Behind a window in the right cover a green flag shows that the breaker is open. Whenever the flag is aside, the window must show red. Design the stand that carries the flag and gives that background; 20,000 a year.

In mm: x from the unit's centreline, z up from the base plate's lower edge, d forward from the plate. The window is 11 square at (87.5, 80.3). The flag's back slides at d = 86.5. It turns on a 3 mm axle, 10 long and pointing rearward, at (121, 50), which tapers to 2.8 at its tip, and weighs next to nothing. A blade behind the flag sweeps x = 105 to 116, up to z = 74.1.

The breaker's yoke swings with 22.4 radius about z = 61, d = 62, out to x = 108; its rod reaches x = 114. M4 holes in the plate: (128, 78) and (128, 95). The cover's inside is at x = 134, but at 124 in front of d = 69. The unit hangs upright.

The background has to float in front of a moving yoke, so it can only be held from the side. A wall 1.8 mm thick stands on the plate outside the rod's end and carries a thin deck over the breaker. The deck's face is at d = 86.3, which gives the flag 0.2 mm of play. It reaches from the wall in to x = 80, beyond the window's far edge. A rib stiffens it where the yoke doesn't come, and the deck's lower edge steps up to z = 75.5 to let the blade pass.

The wall goes on downward as a web to a boss for the axle; the web is 3.2 mm thick at the plate and narrows with its draft to 1.4 at the front. The bore is 3.2 mm at its mouth and tapers as the axle does, loose enough for the flag to fall by its own weight.

The foot is 4 mm thick and takes both screws. Between them a tall gusset props the wall.

Injection moulding in red ABS makes the colour part of the material, so there is no paint to wear. The wall leans with its draft at even thickness.

CAD program (CadQuery, mm):

```python
"""Right flag guide. A stand with a boss for the flag's axle. Its deck shows in the window unless the breaker is fully open.

It is drawn lying on its back: Y is the brief's z, and Z is its d.
"""

from math import radians, tan
import cadquery as cq

DRAFT = 0.6
WALL = 2
M4_CLEAR = 4.5
RUN = 0.2  # of a moulded hole that turns on its pin
LEAD_IN = 0.4  # chamfer on shafts and bores
EAR_T = 4
PANE_X = 87.5
FLAG_W = 15
FLAG_D = 86.5
FLAG_PLAY = 0.2
FLAG_PIVOT = (121, 50)
FLAG_AXLE = (3, 10)
STAND_X, STAND_Z, STAND_T, STAND_DECK = 121, (73, 100), 1.8, 1.4  # the flag's guide stands on the base plate, outside the breaker
STAND_SCREWS = [(STAND_X + 7, z) for z in (STAND_Z[0] + 5, STAND_Z[1] - 5)]


def lean(height, draft=DRAFT):
    return height * tan(radians(draft))


def drafted(x0, x1, y0, y1, height, z=0):
    """A moulded feature: the rectangle is extruded from z and narrows by the draft as it goes."""
    root = cq.Plane(origin=((x0 + x1) / 2, (y0 + y1) / 2, z), xDir=(1, 0, 0), normal=(0, 0, height))
    return cq.Workplane(root).rect(x1 - x0, y1 - y0).extrude(abs(height), taper=DRAFT)


def cone(d0, d1, height, z, up=1):
    """A round feature on the flag's pivot, from z upward or downward."""
    return cq.Solid.makeCone(d0 / 2, d1 / 2, height, cq.Vector(*FLAG_PIVOT, z), cq.Vector(0, 0, up))


def under_flag_guide():
    """The room under a guide's deck and under its boss."""
    x, y = FLAG_PIVOT
    under_deck = drafted(PANE_X - FLAG_W, STAND_X, STAND_Z[0] - 1.5, STAND_Z[1] + 5, FLAG_D - FLAG_PLAY - STAND_DECK)
    under_boss = drafted(x - 12, x + 12, y - 15, y + 5, FLAG_D - FLAG_AXLE[1])
    return under_deck.union(under_boss)


(low, high), top, corner, toe, gusset_h, rib_h = STAND_Z, FLAG_D - FLAG_PLAY, 1, STAND_X + 12, 76, 5
deck, wall, edge, brow = top - STAND_DECK, STAND_X - lean(top), PANE_X - FLAG_W / 2, high - 2
boss_d, web_t, bay = 5.8, 3.2, (100, low + 2.5)  # the bay in the deck clears the flag's blade
bore_d = FLAG_AXLE[0] + RUN

stand = (
    drafted(STAND_X - WALL, STAND_X + STAND_T, low, high, top)
    .union(drafted(STAND_X + STAND_T - web_t, STAND_X + STAND_T, FLAG_PIVOT[1], high, top))
    .union(cq.Workplane(obj=cone(boss_d, boss_d - 2 * lean(FLAG_AXLE[1]), FLAG_AXLE[1], FLAG_D - FLAG_AXLE[1])))
    .union(drafted(STAND_X, toe, low, high, EAR_T))
    .cut(under_flag_guide())
)

gusset_x, gusset_y = toe - WALL, (low + high) / 2
gusset_t = STAND_T + lean(gusset_h)
gusset = drafted(
    gusset_x - (toe - STAND_X), gusset_x + (toe - STAND_X),
    gusset_y - gusset_t / 2, gusset_y + gusset_t / 2,
    gusset_h, EAR_T,
).intersect(
    cq.Workplane("XZ", origin=(0, high, 0))
    .polyline([(STAND_X + 1, EAR_T), (toe - corner, EAR_T), (STAND_X, gusset_h)])
    .close()
    .extrude(high - low)
)

plate = (
    cq.Workplane("XY", origin=(0, 0, deck))
    .polyline([(edge, low), (bay[0] - 3, low), bay, (wall, bay[1]), (wall, brow), (edge, brow)])
    .close()
    .extrude(STAND_DECK)
    .edges("|Z and (not >X)")
    .fillet(corner)
)
rib = drafted(PANE_X, STAND_X, brow - 2 * STAND_DECK, brow - STAND_DECK, -rib_h, deck)

bore = cone(bore_d, bore_d - 2 * lean(FLAG_AXLE[1]), FLAG_AXLE[1], FLAG_D, -1)
mouth = cone(bore_d - 2 * LEAD_IN, bore_d + 2 * LEAD_IN, 2 * LEAD_IN, FLAG_D - 2 * LEAD_IN)
screws = cq.Workplane("XY").pushPoints(STAND_SCREWS).circle(M4_CLEAR / 2).extrude(EAR_T)

result = (
    stand.union(gusset)
    .union(plate)
    .union(rib)
    .cut(cq.Workplane(obj=bore))
    .cut(cq.Workplane(obj=mouth))
    .cut(screws)
)
```
